In the shoulder of a robot arm, this hub passes up to 700 N m from a strain wave gear's flexible cup to the side plate of the upper arm. Measured from the plate's inner face toward the gear, the plate has a recess 70.1 mm wide and 2 mm deep; a 70 x 90 x 10 mm ball bearing sits from 5 to 15 mm, an angle sensor with a 75 mm bore from 18 to 26 mm, and the cup's boss, 64 mm outside, 32 mm bore and 4 mm thick, seats at 30 mm. Behind the boss, a threaded clamp ring of 32.1 mm bore serves as the screws' nut. Eight M10 screws on a 50 mm circle and two 6 mm dowels on a 56 mm circle pass through plate, hub and boss, and a key must reach an M5 screw on the axis beyond; one per robot makes 100 a year.

All its faces are round and share an axis, so the hub is turned, then drilled and reamed on the mill.

Its diameters step up toward the gear: 70 mm through the plate's recess and the bearing, then 75 mm for the sensor, whose shoulder also locates the bearing. A 31.98 mm spigot centres the cup, and stands 3 mm out of its boss to centre the clamp ring.

Friction under the screws should carry the torque. On a radius of 25 mm, 700 N m is 28 kN, and at a friction of 0.15 that needs about 190 kN of clamping. The boss bears on some 1,600 mm², so the hub's face sees about 120 MPa. I choose 7075-T6 to keep that far below yield. Two reamed dowel holes back the friction up.

The screw holes are 10.5 mm and leave 4.7 mm of wall under the bearing. An 11 mm bore lets the key through to the M5 screw.

The part in CadQuery (millimetres):

```python
"""Output hub 40. z runs along the axis toward the gear; the plate's inner face lies at z = -47."""

import cadquery as cq

LEAD_IN = 0.5  # chamfer on every turned edge and bore mouth
SNUG = 0.02  # play of a close sliding fit, off the shaft, ISO 286 g6
CHEEK_BEARING = (70, 90, 10)
WIDE_POT = (75, 106, 98)
SIZE_40 = dict(boss=(64, 32, 4), bolts=(50, 10), dowels=(56, 6), fork=47, bearing=CHEEK_BEARING, pot=WIDE_POT)
CUP_SCREWS = 8
FORK_GAP = 2
HUB_L = 30
HUB_SUNK = 2
LIP_T = 3
HUB_BORE = 11


def drum_face(gear):
    return gear["fork"] - FORK_GAP


def cup_z(gear):
    return HUB_L - gear["fork"]


def hub_bearing_z(gear):
    lip = LIP_T - drum_face(gear)
    return lip, lip + gear["bearing"][2]


def cup_holes(gear, z, depth):
    """For the screws and the two dowels that join cheek, hub and flexspline; the dowels' holes are reamed together."""
    plane = cq.Workplane("XY", origin=(0, 0, z))
    screws = (
        plane.polarArray(gear["bolts"][0] / 2, 0, 360, CUP_SCREWS)
        .circle((gear["bolts"][1] + 0.5) / 2)
        .extrude(depth)
    )
    dowels = (
        plane.polarArray(gear["dowels"][0] / 2, 180 / CUP_SCREWS, 360, 2)
        .circle(gear["dowels"][1] / 2)
        .extrude(depth)
    )
    return screws.union(dowels)


gear = SIZE_40

start, face, (_, bore, thick) = -gear["fork"] - HUB_SUNK, cup_z(gear), gear["boss"]
shoulder = hub_bearing_z(gear)[1]

journal = (
    cq.Workplane("XY", origin=(0, 0, start))
    .circle(gear["bearing"][0] / 2)
    .extrude(shoulder - start)
    .faces("<Z").edges().chamfer(LEAD_IN)
)
flange = (
    cq.Workplane("XY", origin=(0, 0, shoulder))
    .circle(gear["pot"][0] / 2)
    .extrude(face - shoulder)
    .edges("%CIRCLE").chamfer(LEAD_IN)
)
spigot = (
    cq.Workplane("XY", origin=(0, 0, face))
    .circle((bore - SNUG) / 2)
    .extrude(thick + 3)
    .faces(">Z").edges().chamfer(LEAD_IN)
)

hub = (
    journal.union(flange).union(spigot)
    .faces(">Z").workplane(origin=(0, 0, 0)).hole(HUB_BORE)
    .edges(cq.selectors.RadiusNthSelector(0)).chamfer(LEAD_IN)
    .cut(cup_holes(gear, start, face - start))
)

result = hub
```
